This is the front housing of a gearless servo motor. It holds the stator and front bearing, and passes 33 W to the machine. Positions count rearward from the mounting face.

- Machine: NEMA 23, with a 38.1 mm pilot and four M4 screws on a 66.67 mm circle at 45°.
- Bearing: 22 mm outside, from 2 to 9 mm; its outer ring is 19.2 mm inside. An 8 mm shaft passes through.
- Stator: 85 mm across, from 13.5 to 39.8 mm, bonded in. Its insulated coil ends reach forward to 9.7 mm, within 82 mm diameter. A groove 2.7 mm wide and 0.5 mm deep, at 90°, must be held in line by a 4 mm pin.
- Rear cover: meets the housing at 42.3 mm, with an 85.06 mm spigot and four M3 screws on a 91.5 mm circle at 45°.
- Loads: 4.4 N m on the stator, 122 N forward on the bearing.
- The rotor's air gap is 0.5 mm. Its collar, 44 mm across, turns with its front face at 9.5 mm, and must clear the housing.
- Outside diameter up to 110 mm; 400 a year.

Heat has to reach the mounting face and the air gap is small, so I want one piece that conducts well and can be bored in one chucking. Aluminium 6061 turned from bar does both, and 400 a year would hardly repay a casting tool.

The stator bore is 85.08 mm, which leaves 0.04 mm a side for epoxy, and two grooves 0.2 mm deep hold more of it. A shoulder stops the stack. The outside is 98 mm, so the wall is 6.46 mm and an M3 thread in its rim keeps about 1.7 mm of metal on each side. The pin's hole breaks into the bore, so that the pin stands in the stack's groove.

The bearing sits in a 9 mm floor against a lip relieved inside 19.4 mm, which touches only the outer ring. The M4 holes are blind: they end 8.1 mm deep, so no screw can reach the coils.

The model, in CadQuery:

```python
"""Front housing (cup) of the motor with the solid shaft; z = 0 is the mounting face, and z points to the rear."""

import math

import cadquery as cq

STACK_D = 85
STACK_L = 26.3
KEY_DEPTH = 0.5
KEY_ANGLE = 90
CASE_D = 98
EDGE, LEAD_IN = 0.3, 0.5  # chamfers
BOLTS, BOLT_ANGLE = 4, 45  # both the mounting holes and the cap screws
MOUNT_D, MOUNT_PITCH = 4, 0.7
SINK, DRILL_POINT = 0.2, 140  # a countersink reaches this far beyond its thread
CUP_BORE = STACK_D + 0.08  # room for epoxy
ROOM_D = 82.6  # round the coil ends and the board
STACK_SUNK = 2.5  # the stack's rear face below the cup's rim
GROOVE_W, GROOVE_DEPTH, GROOVES_AT = 2, 0.2, (1, 7.6, 17.6)  # corner relief and two glue grooves, from the shoulder
PIN_D = 4
PIN_HOLE, PIN_DEPTH, PIN_PLAY = 4.05, 11, 0.05  # the pin clocks the stator to the lead slot within 0.15 degrees
PIN_AT = STACK_D / 2 - KEY_DEPTH + PIN_PLAY + PIN_D / 2  # it stands out of the cup's bore into the stack's groove
SCREW_CIRCLE = 91.5
SCREW_TAPPED = 7
SCREW_DRILLED = 9
SCREW_D = 3
SCREW_PITCH = 0.5
SEAT_PLAY = 0.02  # G6: the front outer ring is bonded in its seat

cup_l, mouth_d = 42.3, 15
pilot_d, pilot_h, pilot_edge, mount_circle = 38.1, 1.5, 0.4, 66.67  # NEMA 23: holes on a 47.14 square
bearing_d, front_bearing = 22, 2  # bearing 608
mount_tapped, mount_drilled = 6, 7.5  # blind: too long a screw meets metal, not the coils
floor, relief_d, relief = 9, 19.4, 0.5
stack_rear = cup_l - STACK_SUNK
stack_front = stack_rear - STACK_L


def polar(r, angle):
    return r * math.cos(math.radians(angle)), r * math.sin(math.radians(angle))


def chamfered(corners):
    """The points (r, z) of a turned outline; a corner given as (r, z, size) is chamfered."""
    points = []
    for k, (r, z, *size) in enumerate(corners):
        if not size:
            points.append((r, z))
            continue
        for toward in (corners[k - 1], corners[(k + 1) % len(corners)]):
            share = size[0] / math.dist((r, z), toward[:2])
            points.append((r + (toward[0] - r) * share, z + (toward[1] - z) * share))
    return points


def section(corners):
    """The sketch that is revolved about z."""
    return cq.Workplane("XZ").polyline(chamfered(corners)).close()


def tapped_hole(d, pitch, tapped, drilled):
    """The room of a countersunk blind thread that runs from z = 0 toward +z."""
    core = (d - pitch) / 2
    point = core / math.tan(math.radians(DRILL_POINT / 2))
    return section([
        (0, 0), (d / 2 + SINK, 0), (d / 2, SINK), (d / 2, tapped),
        (core, tapped), (core, drilled), (0, drilled + point),
    ]).revolve(360, (0, 0, 0), (0, 1, 0))


# Pilot and mounting face, from the shaft's hole to the rim
cup_front = [(mouth_d / 2, -pilot_h), (pilot_d / 2, -pilot_h, pilot_edge), (pilot_d / 2, 0), (CASE_D / 2, 0, EDGE)]

# Stator bore, shoulder and floor, from the open end inward
cup_bore = [(CUP_BORE / 2, cup_l, LEAD_IN), (CUP_BORE / 2, stack_front), (ROOM_D / 2, stack_front), (ROOM_D / 2, floor)]

# Front bearing seat; its lip touches the outer ring only
seat, lip = (bearing_d + SEAT_PLAY) / 2, front_bearing - relief
cup_seat = [(seat, floor, LEAD_IN), (seat, front_bearing), (relief_d / 2, front_bearing), (relief_d / 2, lip), (mouth_d / 2, lip)]

cup = section([*cup_front, (CASE_D / 2, cup_l, EDGE), *cup_bore, *cup_seat]).revolve(360, (0, 0, 0), (0, 1, 0))

for z in GROOVES_AT:
    cup = cup.cut(
        cq.Workplane("XY", origin=(0, 0, stack_front + z - GROOVE_W / 2))
        .circle(CUP_BORE / 2 + GROOVE_DEPTH)
        .extrude(GROOVE_W)
    )

screw_thread = tapped_hole(SCREW_D, SCREW_PITCH, SCREW_TAPPED, SCREW_DRILLED).rotate((0, 0, 0), (1, 0, 0), 180).val()
cup = cup.cut(
    cq.Workplane("XY", origin=(0, 0, cup_l))
    .polarArray(SCREW_CIRCLE / 2, BOLT_ANGLE, 360, BOLTS)
    .eachpoint(lambda loc: screw_thread.moved(loc), True)
)

mount_thread = tapped_hole(MOUNT_D, MOUNT_PITCH, mount_tapped, mount_drilled).val()
cup = cup.cut(
    cq.Workplane("XY")
    .polarArray(mount_circle / 2, BOLT_ANGLE, 360, BOLTS)
    .eachpoint(lambda loc: mount_thread.moved(loc), True)
)

result = (
    cup.faces(">Z")
    .workplane(origin=(0, 0, cup_l))
    .pushPoints([polar(PIN_AT, KEY_ANGLE)])
    .cskHole(PIN_HOLE, PIN_HOLE + 2 * EDGE, 90, PIN_DEPTH)
)
```
